This piece holds a low-profile PCIe card flat in a server's riser cage. Millimetres; x from the riser board's middle, y from the cage's rear face, z from the motherboard.

The card's bracket (79.2 x 18.42 x 0.86, head widened to 21.59 on the screw's side for its first 4.56) rests with its outer face at y 4, its 18.42 centred on z 24. Its flange seats at x 68.3 with an M3 screw at y −1.1, z 14.8, tightened to 0.6 N m. Its toe needs a 1.6 pocket. Another card's toe passes in front, so nothing there may come nearer than y 3.

The piece bolts to frame tabs whose outer face is x 3.8, with M3 at y 16, z 8.7 and 28. At y 38.5, z 28 the end of a board screw stands 0.4 proud of the upper tab. It carries one riser-board fixing at y 38.5, z 9.5, and a support for the board along y 48 to 105, z 14 to 25. The support's two holes, at y 92, z 19.8 and y 100.6, z 18.6, stay open. A 0.1 earthing strip lies on top, up to z 36. An empty slot takes a snap-in cover, 14.2 between its edges. We need 50,000 yearly.

The wall is fixed by the two cards: 1.0 mm of sheet exactly fills the space from y 3 to y 4. Pre-galvanised steel in a progressive die suits the many bends, and tumbling takes off the edges that hands meet.

The window is 61.7 long and 14.2 high. A keeper folded from the side plate faces the wall 1.6 away and forms the toe's pocket; its bend leads the toe in. Beside the card's bracket the lower flange ends 5 from the ear's seat, 0.44 clear of the bracket's wide head.

The ear takes the screw's torque, so its seat joins a folded rim by a neck between radii of 1.8 and 3. A drawn collar 1.1 high gives the M3 thread 2.1 of length.

The side plate bolts flat on the frame's tabs, takes the board's standoff, and runs on as an arm to y 104.6 for the board's support. The top lies at z 35.9, which leaves 0.1 for the strip.

The part in CadQuery (millimetres):

```python
"""Low-profile bracket."""

import math

import cadquery as cq

SHEET, BEND_R = 1.0, 1.0
R = BEND_R + SHEET
STRIP = 0.2
SHIELD_T = 0.1
BOARD_T = 1.57
FACE = BOARD_T / 2
LOW_SEAT = 67.5
BRACKET_W, SCREW_FROM_BRACKET = 18.42, 5.08
BRACKET_HEAD_ROOM = 5  # from the seat to the lower flanges: a PCIe bracket is 21.59 wide for its first 4.56
TOE_POCKET = 1.6  # bracket 0.86, the kick of its toe 0.44, and play
TOP, RAIL_Z, FLANGE_W = 36, 12.8, 6
WINDOW_H, CORNER_H = 14.2, 12.4  # the windows narrow where they run round into the ears, and still pass a port of 12.06
HAUNCH_H = 12.6
RAIL_HOLE_W = 2.3
TOE_PAD_H = 0.2
STANDOFF_D = 4.2
SHORT_STANDOFF = 3
TAB_X = FACE + SHORT_STANDOFF  # outside of the two tabs that carry the low-profile bracket
LOW_TAB_Y, LOW_TAB_Z = (11.5, 20.5), 5
BRACKET_SCREWS = [(16, 8.7), (16, 28)]
TAB_MOUNT, PLATE_MOUNT = (38.5, 28), (38.5, 9.5)
COLLAR_H = 1.1
CLEAR_M3 = 3.4
LOW_Y, LOW_Z = SHEET + TOE_PAD_H + TOE_POCKET + STRIP, 24
LOW_WINDOW_X = 4.6
LOW_TOP = TOP - SHIELD_T
LOW_EAR_X, LOW_EAR_Y = FACE + LOW_SEAT, -11
LOW_SCREW = (LOW_Y + SHEET - SCREW_FROM_BRACKET, LOW_Z - BRACKET_W / 2)
LOW_HOLE_X, LOW_PITCH = 10.5, 4
LOW_TOP_HOLES, LOW_TOP_SLOT = [(16, 17.2), (39, 11.3)], (9, 24, 2.4, 17)
LOW_LIP = (13, 37)
GUSSET_X = 28  # where the lower flange starts to widen toward its tab
SIDE_Y, SIDE_END_Y = (11.5, 44.5), 104.6
SIDE_HOLES = [(92, 19.8), (100.6, 18.6)]
KEEPER_END_X, KEEPER_Z = -8.2, (21, 27)  # it ends 0.5 short of a full-height card's edge
X, Y, Z = cq.Vector(1, 0, 0), cq.Vector(0, 1, 0), cq.Vector(0, 0, 1)


def at_x(x):
    """Workplane in y and z that faces +x."""
    return cq.Workplane("YZ", origin=(x, 0, 0))


def at_y(y):
    """Workplane in x and z that faces -y."""
    return cq.Workplane("XZ", origin=(0, y, 0))


def at_z(z):
    return cq.Workplane("XY", origin=(0, 0, z))


def outline(*corners):
    """Sketch from corners (u, v) and rounded corners (u, v, radius)."""
    sketch = cq.Sketch().face(cq.Wire.makePolygon([c[:2] for c in corners], close=True))
    for u, v, radius in (c for c in corners if len(c) == 3):
        sketch = sketch.reset().vertices(cq.selectors.NearestToPointSelector((u, v, 0))).fillet(radius)
    return sketch.reset()


def bend(start, run, heading, toward, leg=0):
    """Sheet whose outer face leaves the line from start along run, turns from heading toward one side, and runs on by leg."""
    normal = heading.cross(toward)
    s = math.sqrt(0.5)
    profile = cq.Workplane(cq.Plane(start, heading, normal)).threePointArc((R * s, R - R * s), (R, R))
    if leg:
        profile = profile.lineTo(R, R + leg)
    profile = profile.lineTo(BEND_R, R + leg)
    if leg:
        profile = profile.lineTo(BEND_R, R)
    return profile.threePointArc((BEND_R * s, R - BEND_R * s), (0, SHEET)).close().extrude(run.dot(normal))


LOW_BEND_X = (4, LOW_EAR_X - R - 0.2)

right, inner_y = LOW_EAR_X - R, LOW_Y + SHEET
sill = LOW_Z - WINDOW_H / 2
crown, floor = LOW_TOP - R, RAIL_Z + R
low, high, neck_x = LOW_Z - CORNER_H / 2, LOW_Z + CORNER_H / 2, right - 1
flange_x, flange_y, tab_x = (TAB_X + 0.2, LOW_EAR_X - BRACKET_HEAD_ROOM), LOW_Y + FLANGE_W, TAB_X + R
ear_y, rim_y, notch_y = inner_y - R, LOW_EAR_Y + R, LOW_TAB_Y[1] + 1.1
keeper_y = inner_y + TOE_POCKET + R  # where the keeper's bend starts
lug_y, lug_z, rim_z = (-4.5, -0.6), 31.2, (18, 33)
seat_y, neck_r = -7, (1.8, 3)  # the screw's seat joins the rim by a neck between two wide radii, which bears the screw's torque

# Top; the bend to the wall runs from start_x to end_x
start_x, end_x = LOW_BEND_X
relief_y = LOW_Y + R + 1.2
top = outline(
    (start_x, LOW_Y + R), (end_x, LOW_Y + R), (end_x, relief_y, 0.5), (LOW_EAR_X - 0.5, relief_y, 1), (LOW_EAR_X - 0.5, 11.5, 3),
    (36, 14.5, 30), (20, 20.5, 9), (16, 34, 2), (LOW_LIP[0], 35, 0.5), (LOW_LIP[0], SIDE_Y[1]), (tab_x, SIDE_Y[1]),
    (tab_x, SIDE_Y[0] - 1.5, 0.5), (start_x, SIDE_Y[0] - 1.5, 1),
)
bracket = (
    at_z(LOW_TOP).placeSketch(top).extrude(-SHEET)
    .cut(at_z(LOW_TOP).pushPoints(LOW_TOP_HOLES).circle(1.6).extrude(-SHEET))
    .cut(at_z(LOW_TOP).center(*LOW_TOP_SLOT[:2]).slot2D(LOW_TOP_SLOT[3], LOW_TOP_SLOT[2], 90).extrude(-SHEET))
    .union(bend((*LOW_LIP, LOW_TOP), Y * (SIDE_Y[1] - LOW_LIP[1]), X, -Z, leg=1.2))
)

# Wall with the window for a low-profile PCIe bracket, 79.2 x 18.42 x 0.86
half = [(right, CORNER_H / 2), (neck_x, CORNER_H / 2, 0.5), (neck_x - 1.3, WINDOW_H / 2, 0.5),
        (LOW_WINDOW_X + 1.6, WINDOW_H / 2, 1.5), (LOW_WINDOW_X, HAUNCH_H / 2 - 1, 2)]
window = [(x, LOW_Z - side * z, *r) for side in (1, -1) for x, z, *r in half[::side]]
wall = outline(
    (0, crown - 0.2, 0.5), (0, floor + 0.2, 0.5), (flange_x[0], floor + 0.2), (flange_x[0], floor), (right, floor), *window,
    (right, crown), (LOW_BEND_X[0], crown), (LOW_BEND_X[0], crown - 0.2),
)
bracket = (
    bracket
    .union(bend((LOW_BEND_X[0], LOW_Y + R, LOW_TOP), X * (LOW_BEND_X[1] - LOW_BEND_X[0]), -Y, -Z))
    .union(at_y(LOW_Y).placeSketch(wall).extrude(-SHEET))
)

# Lower flange; its tab is screwed to the frame and ties the foot of the wall. It starts at the post, without a notch
flange = outline(
    (flange_x[0], LOW_Y + R), (flange_x[1], LOW_Y + R), (flange_x[1], LOW_Y + 3.4, 0.5), (LOW_EAR_X, LOW_Y + 3.4, 1), (LOW_EAR_X, flange_y, 1),
    (GUSSET_X, flange_y, 10), (tab_x + 3, LOW_TAB_Y[1], 3), (tab_x, LOW_TAB_Y[1]), (tab_x, LOW_TAB_Y[0] - 1.5, 0.5), (flange_x[0], LOW_TAB_Y[0] - 1.5, 0.5),
)
# Vent holes that run through the wall's lower bend
rail_holes = (
    at_z(sill - 1.3 - 2 * R)
    .pushPoints([(LOW_HOLE_X + i * LOW_PITCH, LOW_Y) for i in (0, 3, 4, 5, 6, 9, 10, 11, 12)])
    .box(RAIL_HOLE_W, R, 2 * R, centered=(True, False, False))
)
bracket = (
    bracket
    .union(bend((flange_x[0], LOW_Y, floor), X * (flange_x[1] - flange_x[0]), -Z, Y))
    .union(at_z(RAIL_Z).placeSketch(flange).extrude(SHEET))
    .union(bend((tab_x, LOW_TAB_Y[0], RAIL_Z + SHEET), Y * (LOW_TAB_Y[1] - LOW_TAB_Y[0]), -X, -Z))
    .cut(rail_holes)
)

# Ear, with a lug over the card's flange and a stiffening rim; the rim ends below the top
for z0, z1 in ((floor, low), (high, crown)):
    bracket = bracket.union(bend((right, inner_y, z0), Z * (z1 - z0), X, -Y))
ear = outline(
    (ear_y, LOW_TOP, 0.5), (rim_y, LOW_TOP, 2), (rim_y, rim_z[0]), (seat_y, rim_z[0], neck_r[0]), (seat_y, 11.6, 1.5), (ear_y, 11.6, 1), (ear_y, low),
    (-6, low, neck_r[1]), (-6, lug_z + R, 1), (lug_y[1] + 1.1, lug_z + R), (lug_y[1] + 1.1, high), (ear_y, high),
)
lug_x = LOW_EAR_X - SHEET + R
lug = outline((lug_x, lug_y[0]), (lug_x + 3, lug_y[0], 1.8), (lug_x + 3, lug_y[1], 1.8), (lug_x, lug_y[1]))
collar = at_x(LOW_EAR_X - SHEET).center(*LOW_SCREW)  # drawn and tapped, it rises from the sheet's face
bracket = (
    bracket
    .union(at_x(LOW_EAR_X).placeSketch(ear).extrude(-SHEET))
    .union(collar.circle((3 + SHEET) / 2).extrude(-COLLAR_H))
    .cut(collar.circle(3 / 2).extrude(COLLAR_H, both=True))
    .union(bend((LOW_EAR_X - SHEET, lug_y[0], lug_z + R), Y * (lug_y[1] - lug_y[0]), -Z, X))
    .union(at_z(lug_z).placeSketch(lug).extrude(SHEET))
    .union(bend((LOW_EAR_X, rim_y, rim_z[0]), Z * (rim_z[1] - rim_z[0]), -Y, -X, leg=1.2))
)

# Side plate
plate = outline(
    (SIDE_Y[0], crown), (SIDE_Y[0], KEEPER_Z[1], 1), (keeper_y, KEEPER_Z[1]), (keeper_y, KEEPER_Z[0]),
    (keeper_y + 1.2, KEEPER_Z[0], 0.5), (keeper_y + 1.2, floor, 0.5), (notch_y, floor, 1), (notch_y, LOW_TAB_Z, 1), (SIDE_Y[1], LOW_TAB_Z, 2), (SIDE_Y[1], 14, 1),
    (SIDE_END_Y, 14, 2.5), (SIDE_END_Y, 24.2, 2.5), (SIDE_Y[1], 24.2, 1), (SIDE_Y[1], crown),
)
opening = outline((24, 7.5, 1), (32.5, 7.5, 1), (32.5, 20, 1), (24, 20, 1))
tab_z = RAIL_Z + SHEET - R
tab = outline((LOW_TAB_Y[0], tab_z), (LOW_TAB_Y[0], LOW_TAB_Z, 4), (LOW_TAB_Y[1], LOW_TAB_Z, 4), (LOW_TAB_Y[1], tab_z))
side_plate = (
    at_x(TAB_X).placeSketch(plate).extrude(SHEET)
    .cut(at_x(TAB_X).placeSketch(opening).extrude(SHEET))
    .union(at_x(TAB_X).placeSketch(tab).extrude(SHEET))
    .cut(at_x(TAB_X).pushPoints([*BRACKET_SCREWS, TAB_MOUNT]).circle(CLEAR_M3 / 2).extrude(SHEET))
    .cut(at_x(TAB_X).pushPoints([PLATE_MOUNT, *SIDE_HOLES]).circle(STANDOFF_D / 2).extrude(SHEET))
)
bracket = (
    bracket
    .union(bend((TAB_X + R, SIDE_Y[0], LOW_TOP), Y * (SIDE_Y[1] - SIDE_Y[0]), -X, -Z))
    .union(side_plate)
)

# Keeper: with the wall it forms the pocket for a low-profile PCIe bracket's toe, and its bend leads the toe in
bracket = bracket.union(
    bend((TAB_X + SHEET, keeper_y, KEEPER_Z[0]), Z * (KEEPER_Z[1] - KEEPER_Z[0]), -Y, -X, leg=TAB_X + SHEET - R - KEEPER_END_X)
)

result = bracket
```
